A generator's engine and alternator stand on a welded cradle: two lengthwise beams and a cross-strap at each end. We need the piece that joins a beam's end to the edge of a strap, at all four corners. That makes 12,000 a year.

Sizes are out from the crank axis and down from it. The beam is 25 square with 3 mm corners, centred 162.5 out and 99.5 down, and will be cut to suit your part. The strap is 4 thick. Its upper face is 140 down, turns up at 45 degrees at 124 out, and ends at 169 out and 95 down.

Each corner passes up to about 170 N at rest, an estimate, plus engine vibration. The cradle sways on rubber. A fixed bracket, whose side is in line with the strap's edge, slopes from 152 out, 149 down to 188 out, 113 down. From the slope's lower end its foot runs level inward to 130 out. Nothing may catch on it.

The beam's end and the strap's edge face each other, so a flat plate between them can be welded to both. It is laser-cut from 3 mm S235 and has no bends. Being flat, it can be turned over, and one part fits all four corners.

The upper, outer part covers the beam's open end. Three of its corners have a 3 mm radius, and the top and outer edges lie flush with the tube for the weld. From there the plate widens down to the strap and follows it inward to 104 out. The strap's upturned end lies wholly against it, with plate showing on both sides for the weld.

The lower outer corner is cut off at a slant. Left square, it would overlap the fixed bracket and could catch as the cradle sways. As cut, it stays about 8 mm from the bracket's sloping face. The plate comes closest to the bracket at its bottom corner, 130 out, which is 5 mm above the foot.

Weight alone hardly loads it: 170 N on even 25 x 3 mm is 2.3 MPa in shear.

The model, in FreeCAD:

```python
"""Cradle gusset. Caps a beam's end and stands against the edge of the strap, here called the saddle."""

import FreeCAD as App
import Part
from FreeCAD import Vector

TUBE = 25
FOOT_Z = -140
CRADLE_T = 4
SADDLE_FLAT = 124
GUSSET_T = 3
BEAM_Y = 162.5
BEAM_Z = -99.5


def along_x(points, start, end):
    """Extrudes a polygon in (y, z)."""
    corners = [Vector(start, y, z) for y, z in points]
    face = Part.Face(Part.makePolygon(corners + corners[:1]))
    return face.extrude(Vector(end - start, 0, 0))


low, high, inner, outer = BEAM_Z - TUBE / 2, BEAM_Z + TUBE / 2, BEAM_Y - TUBE / 2, BEAM_Y + TUBE / 2
gusset = along_x([(104, FOOT_Z - CRADLE_T), (SADDLE_FLAT + 6, FOOT_Z - CRADLE_T), (outer, low - 3), (outer, high), (inner, high)], -GUSSET_T / 2, GUSSET_T / 2)

# Round the three corners around the beam's end
corner_edges = [e for e in gusset.Edges if abs(e.CenterOfMass.x) < 0.01 and e.CenterOfMass.z > FOOT_Z]
gusset = gusset.makeFillet(3, corner_edges)

result = gusset
Part.show(result)
```
